Background: a gripper's jaw hangs from a toothed bar that slides in an aluminium head, driven by a pinion. Each gripper has two, so 4,000 a year.

All positions are from the pinion's axis; x runs along the slide.
- Pinion: module 1, 18 teeth, 20°, 7.6 mm high.
- Channel: from 7.7 to 18.54 mm beside the axis, 8.04 mm high, through a head 70 mm in diameter. Its inner wall is missing for 14 mm either side of the pinion.
- The channel's roof has a groove 3.08 mm wide and 1.7 mm deep, centred 17 mm from the axis.
- Travel: 13.5 mm opening and 13.4 mm closing from mid-position.
- The jaw is held from below by two M3 screws, 13.6 mm from the axis, at x = −10.5 and −3.5 mm in mid-position.
- Load: 20 N along x, 120 mm below the bar's mid-height, either way.
- Sliding is greased and must not jam.

The load hangs far below the guide, so length matters most. At 48 mm the ends press on the channel with 20 × 120 / 48 = 50 N each, which costs about 10 N of friction at 0.1. At the ends of travel the bar overhangs the head by about 5 mm, and this rises to 56 N and 11 N. A shorter bar would press harder and waste more of the drive.

The body is 8 mm high, with 0.04 mm of play in the channel. The inner wall is missing at the pinion, so a tongue on top, 41 × 3 × 1.5 mm, runs in the roof's groove. It keeps the bar at its distance from the pinion in both directions, with 0.04 mm on each flank.

Thirteen tooth gaps reach 18.8 mm each way. That covers the 13.5 mm of travel and the length of the mesh.

The M3 threads go through the full 8 mm and leave 1.8 mm to the tooth roots. I mill the bar and its teeth from 42CrMo4 and grind the sliding faces. The back corners are rounded to 3 mm.

The model, in build123d:

```python
"""Rack."""

import math
from build123d import *

def tan(degrees):
    return math.tan(math.radians(degrees))


GEAR_MODULE, PINION_TEETH, RACK_H, RACK_BACK, RACK_X, RACK_SCREWS_X, RACK_SCREW_Y = 1, 18, 8, 18.5, (-24, 24), (-10.5, -3.5), -13.6
BACKLASH = 0.08
RACK_GAPS = (-6, 6)
TONGUE = (41, 3, 1.5)


def bore(places, d, depth):
    with Locations(*places):
        Cylinder(d / 2, depth, align=(Align.CENTER, Align.CENTER, Align.MAX), mode=Mode.SUBTRACT)


PINION_R, TONGUE_Y = GEAR_MODULE * PINION_TEETH / 2, TONGUE[1] / 2 - RACK_BACK


def rack_outline():
    with BuildSketch() as outline:
        with Locations((RACK_X[0], -RACK_BACK)):
            Rectangle(RACK_X[1] - RACK_X[0], RACK_BACK - PINION_R + GEAR_MODULE, align=Align.MIN)
        fillet(outline.vertices().group_by(Axis.Y)[0], 3)
    return outline.sketch


def rack_tongue():
    with BuildSketch(Plane.XY.offset(RACK_H)) as tongue:
        with Locations((sum(RACK_X) / 2, TONGUE_Y)):
            SlotOverall(*TONGUE[:2])
    return tongue.sketch


pitch, root = math.pi * GEAR_MODULE, -PINION_R - 1.25 * GEAR_MODULE
with BuildPart() as rack:
    with BuildSketch():
        add(rack_outline())
        gap = lambda y: pitch / 4 + BACKLASH / 2 + (y - 1.25 * GEAR_MODULE) * tan(20)
        with Locations(*[(k * pitch, root) for k in range(RACK_GAPS[0], RACK_GAPS[1] + 1)]):
            Polygon((-gap(0), 0), (gap(0), 0), (gap(3), 3), (-gap(3), 3), align=None, mode=Mode.SUBTRACT)
    extrude(amount=RACK_H)
    extrude(rack_tongue(), TONGUE[2])
    bore([(x, RACK_SCREW_Y, RACK_H) for x in RACK_SCREWS_X], 3, RACK_H)

result = rack.part
```
